This is the emergency stop on top of the robotic mower: the piece that people hit. It must be easy to find and survive a 100 N slap.

It sits in a well in the shell, 41 mm along x and 134 mm along y. Datum is the middle of the well's floor; the shell's surface is about 15 mm above, but falls to about 6.5 mm at the well's two ends, where a groove runs past. A switch plunger stands in the middle, its tip at 10.7 mm, and must not be touched at rest. It opens the switch after 0.8 mm and can sink 3.3 mm. Two ridges at y ±18, 1.6 mm wide and 6 mm long along y, with tops at 3 mm, end the stroke, which is 3 mm. Below the floor, at −5 mm, is the top of a hinged rocker that this piece is fixed to, with clearance holes for 2.9 mm screws at y ±29. The floor has 8 mm holes there, and return springs of 8.6 mm inside diameter stand round them. The rocker's axis lies 65 mm ahead and 6.25 mm down.

Full sun, rain, 20,000 a year.

A hand should find it without looking, so a block 35 × 86 mm rises to 21.5 mm, well above the shell, from a lower saddle that fills the well with 1 mm to spare all round. That gap also covers the small fore-and-aft shift as the piece swings on its hinge. ASA keeps its colour and toughness in the sun, and moulding gives a 2.2 mm shell with all its ribs. The ASA is coloured red, since an emergency stop must be red and the eye misses a grey one; its pigment is a lightfast one, because many reds fade in full sun.

Two round posts, 6.7 mm at the tip, go down through springs and floor to the rocker and take its screws.

Ribs 1.2 mm thick carry the slap. Their feet rest 3 mm above the ridges and land on them at the end of the stroke. With only a rib along x on each ridge, a hit in the middle puts 50 N on each crossing of 1.2 × 1.6 mm, or 26 MPa; a slap at one end loads one side harder: that crossing takes all 100 N, or 52 MPa, more than ASA's yield of about 45 MPa, so the foot gets crushed. Each crossing therefore has a second rib along y, 1.2 mm thick, 6 mm long and as deep as the first. Swung back 0.5 mm at the end of the stroke, it still meets 0.9 × 6 mm of the ridge, which brings 100 N down to 19 MPa. A slap at one end still needs a test. A shorter cross in the middle ends 0.3 mm above the plunger, so the switch works early and is never the stop.

CAD program (FreeCAD, mm):

```python
"""Stop bar, moulded in red ASA.

X points forward, Y left, Z up. X and Y start at the middle of the well; Z starts at the ground, so the well's floor lies at z = 191 (STOP_FLOOR).
"""

import math
import FreeCAD as App
import Part
from FreeCAD import Vector

DRAFT = 1
CORE_DRAFT = 0.6
SMALL_PILOT = 2.3
STOP_L = 39
STOP_Y = 66
STOP_Z = 205.5
STOP_BLOCK, STOP_TOP = (35, 86), 212.5  # its raised middle
STOP_FOOT = 197
STOP_FLOOR = 191
STOP_WALL = 2.2
STOP_POST_Y = 29
STOP_RIB_X = 8.5
STOP_REST_Y = 18
ROCKER_Z = 186
STOP_SWITCH_BODY = (5.3, 13.3, 7)
PLUNGER_H = 3.7
PLUNGER_GAP = 0.3


def slope(degrees):
    return math.tan(math.radians(degrees))


def boss(d, root, tip, draft=CORE_DRAFT):
    """A drafted boss, d across at its tip, which points down."""
    height = root - tip
    return Part.makeCone(d / 2, d / 2 + height * slope(draft), height, Vector(0, 0, tip))


def pilot(d, mouth, end):
    """A cored screw hole with a lead-in, going up from its mouth."""
    lead = mouth + 0.6
    depth = end - lead
    hole = Part.makeCone(d / 2, d / 2 - depth * slope(CORE_DRAFT), depth, Vector(0, 0, lead))
    return hole.fuse(Part.makeCone(d / 2 + 0.4, d / 2, lead - mouth, Vector(0, 0, mouth)))


def rib(a, b, root, tip, thick=1.6):
    """A drafted rib from a to b, that thick at its tip."""
    a, b = Vector(a[0], a[1], 0), Vector(b[0], b[1], 0)
    along = (b - a).normalize()
    across = Vector(-along.y, along.x, 0)

    def level(z, grow):
        u, v, up = along * grow, across * (thick / 2 + grow), Vector(0, 0, z)
        points = [a - u - v + up, b + u - v + up, b + u + v + up, a - u + v + up]
        return Part.makePolygon(points + points[:1])

    return Part.makeLoft([level(root, abs(tip - root) * slope(CORE_DRAFT)), level(tip, 0)], True, True)


def rounded_plan(xs, half, radii, z, inset=0):
    """A rectangle with round corners, behind and ahead, centred on Y."""
    corners = [
        (xs[0] + radii[0], -1, radii[0], 180),
        (xs[1] - radii[1], -1, radii[1], 270),
        (xs[1] - radii[1], 1, radii[1], 0),
        (xs[0] + radii[0], 1, radii[0], 90),
    ]
    arcs = [Part.makeCircle(r - inset, Vector(x, side * (half - r), z), Vector(0, 0, 1), a, a + 90) for x, side, r, a in corners]
    edges = []
    for a, b in zip(arcs, arcs[1:] + arcs[:1]):
        edges += [a, Part.makeLine(a.valueAt(a.LastParameter), b.valueAt(b.FirstParameter))]
    return Part.Wire(edges)


def pad(size, r, root, tip, inset=0, draft=DRAFT):
    """A drafted block with round corners, of that size at its root."""
    def plan(z, more):
        return rounded_plan((-size[0] / 2, size[0] / 2), size[1] / 2, (r, r), z, inset + more)

    return Part.makeLoft([plan(root, 0), plan(tip, abs(tip - root) * slope(draft))], True, True)


def facet(point, heading, lean):
    """A flat face through a point: it looks toward heading, and leans back from upright."""
    a, b = math.radians(heading), math.radians(lean)
    return Vector(*point), Vector(math.cos(a) * math.cos(b), math.sin(a) * math.cos(b), math.sin(b))


def faceted(solid, facets, inset=0):
    """What is left of a solid behind the facets, and behind their mirror images."""
    for point, normal in facets:
        for side in (1, -1):
            p = Vector(point.x, side * point.y, point.z)
            n = Vector(normal.x, side * normal.y, normal.z)
            waste = Part.makeBox(100, 100, 100, Vector(-50, -50, 0))
            waste.Placement = App.Placement(p - n * inset, App.Rotation(Vector(0, 0, 1), n)) * waste.Placement
            solid = solid.cut(waste)
    return solid


def stop_form(inset):
    saddle = faceted(
        pad((STOP_L, 2 * STOP_Y), 2.5 + inset / 2, STOP_FOOT - inset, STOP_Z - inset, inset),
        [facet((0, STOP_Y - 8, STOP_Z), 90, 48)],
        inset,
    )
    bar = pad(STOP_BLOCK, 5, STOP_Z - inset - 1, STOP_TOP - inset, inset, draft=6)
    if not inset:
        bar = bar.makeFillet(1.5, [e for e in bar.Edges if e.CenterOfMass.z > STOP_TOP - 0.01])
    return saddle.fuse(bar)


def in_block(at, inset=0):
    """Whether a point lies within the plan of the raised middle."""
    return abs(at.x) < STOP_BLOCK[0] / 2 - inset and abs(at.y) < STOP_BLOCK[1] / 2 - inset


roof, pusher = STOP_TOP - STOP_WALL, STOP_FLOOR + STOP_SWITCH_BODY[2] + PLUNGER_H + PLUNGER_GAP

# the outside, with the valley around its raised middle rounded
form = stop_form(0)
valleys = [e for e in form.Edges if abs(e.CenterOfMass.z - STOP_Z) < 0.01 and in_block(e.CenterOfMass)]
form = form.makeFillet(STOP_WALL / 2, valleys)

# the room inside, with its ridges rounded, which become the moulding's inside corners
room = stop_form(STOP_WALL)
ridges = []
for edge in room.Edges:
    at = edge.CenterOfMass
    if at.z > roof - 0.01 or (at.z > STOP_FOOT and not in_block(at, STOP_WALL)):
        ridges.append(edge)
room = room.makeFillet(STOP_WALL / 2, ridges)

# posts, screwed to the rocker
posts = [boss(6.7, roof, ROCKER_Z).translated(Vector(0, y, 0)) for y in (-STOP_POST_Y, STOP_POST_Y)]
pilots = [pilot(SMALL_PILOT, ROCKER_Z, roof - 1).translated(Vector(0, y, 0)) for y in (-STOP_POST_Y, STOP_POST_Y)]

ribs = [rib((x, 3 - STOP_BLOCK[1] / 2), (x, STOP_BLOCK[1] / 2 - 3), roof, STOP_FOOT, 1.2) for x in (-STOP_RIB_X, STOP_RIB_X)]
ribs += [rib((-STOP_RIB_X, y), (STOP_RIB_X, y), roof, STOP_FOOT, 1.2) for y in (-STOP_REST_Y, STOP_REST_Y)]  # they take a slap down to the shell
ribs += [rib((0, y - 3), (0, y + 3), roof, STOP_FOOT, 1.2) for y in (-STOP_REST_Y, STOP_REST_Y)]  # these lie along the shell's ridges, so that the feet aren't crushed
ribs += [rib((-STOP_RIB_X, 0), (STOP_RIB_X, 0), roof, pusher, 1.2), rib((0, -3), (0, 3), roof, pusher, 1.2)]  # the cross presses the switch

bar = form.cut(room).multiFuse(posts + ribs).removeSplitter()
for hole in pilots:
    bar = bar.cut(hole)

result = bar
Part.show(result)
```
